On the robot's deck stands a wireless antenna, a puck 52 across and 26 high, for 2.4 and 5 GHz. It needs a cover that protects it from knocks and leaning hands without weakening the signal.

From the antenna's axis, the deck has two 4.5 holes at 38 to either side. It is 15 thick, and the fitter can get at it from below. No fastener should show on top. The arm swings overhead, so stay under 60 high, and keep within 80 of the axis. The cover comes off now and then for service. We need 100 a year.

A metal lid would shut the signal in, so the cover is plastic. A hundred a year doesn't pay for a mould; I have it sintered from PA12 powder and painted, which needs no tool and no draft.

It is a plain box, 96 × 76 × 40, with walls and top 2.5 thick. Inside, 11.5 mm stay free over the puck, so the top can give under a hand without touching it.

Two posts inside the end walls stand over the deck's holes. They are 15 × 12 and merge with the wall, and leave 6 mm to the puck. Threads cut in nylon would wear with repeated removal, so each post takes a brass M4 insert, melted into a 5.6 hole from below. That leaves 3.2 of nylon beside the insert. The screws come up through the deck, and nothing shows on top.

The model, in build123d:

```python
"""Deck box. It covers the wireless antenna"""

from dataclasses import dataclass
from math import radians, sin, tan
from build123d import *

TAP_DRILL = {3: 2.5, 4: 3.3, 5: 4.2, 6: 5, 8: 6.8, 10: 8.5}
DECK_BOX = (96, 76, 40)
DECK_BOX_SCREWS = 76
INSERT_D = 5.6
INSERT_L = 8


class Bevel(float):
    """As the third value of a corner it is a chamfer; a plain number there is a radius."""


def outline(*corners):
    """A flat face through corners (x, y), (x, y, radius) or (x, y, Bevel)."""
    points, runs = [Vector(*c[:2]) for c in corners], []
    for k, (corner, p) in enumerate(zip(corners, points)):
        back, on = (points[k - 1] - p).normalized(), (points[(k + 1) % len(points)] - p).normalized()
        size = corner[2] if len(corner) > 2 else 0
        if isinstance(size, Bevel):
            runs.append([p + back * size, p + on * size])
        elif size:
            half = radians(back.get_angle(on)) / 2
            runs.append([p + back * (size / tan(half)), p + (back + on).normalized() * (size / sin(half) - size), p + on * (size / tan(half))])
        else:
            runs.append([p])
    edges = []
    for run, after in zip(runs, runs[1:] + runs[:1]):
        if len(run) > 1:
            edges.append(Edge.make_line(*run) if len(run) == 2 else Edge.make_three_point_arc(*run))
        if (after[0] - run[-1]).length > 1e-6:
            edges.append(Edge.make_line(run[-1], after[0]))
    face = Face(Wire(edges))
    return face if face.normal_at().Z > 0 else -face


@dataclass
class Holes:
    """Like holes that start at points and run along a way. A tapped hole's d is its thread's; thread is how deep that goes, and fine its pitch if that isn't the coarse one."""

    points: list
    way: tuple
    d: float
    depth: float
    blind: bool = False
    thread: float = 0
    counterbore: tuple = ()
    countersink: float = 0
    reamed: bool = False
    fine: float = 0


def drill(*groups):
    """Cuts the holes from the part that is being built. A blind hole ends in the drill's point."""
    for h in groups:
        r = h.d / 2
        side = [(r, 0)]
        if h.counterbore:
            side = [(h.counterbore[0] / 2, 0), (h.counterbore[0] / 2, h.counterbore[1]), (r, h.counterbore[1])]
        if h.countersink:
            side = [(h.countersink / 2, 0), (r, h.countersink / 2 - r)]
        if h.thread and h.blind:
            side += [(r, h.thread), (r := TAP_DRILL[h.d] / 2, h.thread)]
        cutter = Solid.revolve(Plane.XZ * outline((0, 0), *side, (r, h.depth), (0, h.depth + h.blind * r * tan(radians(20)))), 360, Axis.Z)
        add([cutter.moved(Location(Plane(p, z_dir=h.way))) for p in h.points], mode=Mode.SUBTRACT)


def block(size, at=(0, 0, 0), r=0, mode=Mode.ADD):
    """A block that stands on a point, with its upright edges rounded, into the part that is being built."""
    x, y = size[0] / 2, size[1] / 2
    extrude(Pos(*at) * outline((-x, -y, r), (x, -y, r), (x, y, r), (-x, y, r)), size[2], dir=(0, 0, 1), mode=mode)


Z = (0, 0, 1)
SIGNS = (-1, 1)

with BuildPart() as box:
    block(DECK_BOX, r=2)
    chamfer(box.edges().group_by(Axis.Z)[-1], 0.8)
    block((DECK_BOX[0] - 5, DECK_BOX[1] - 5, DECK_BOX[2] - 2.5), r=2, mode=Mode.SUBTRACT)
    for s in SIGNS:
        block((15, 12, DECK_BOX[2] - 1), (s * (DECK_BOX_SCREWS / 2 + 1.5), 0, 0), r=1)
        drill(Holes([(s * DECK_BOX_SCREWS / 2, 0, 0)], Z, INSERT_D, INSERT_L + 4))

result = box.part
```
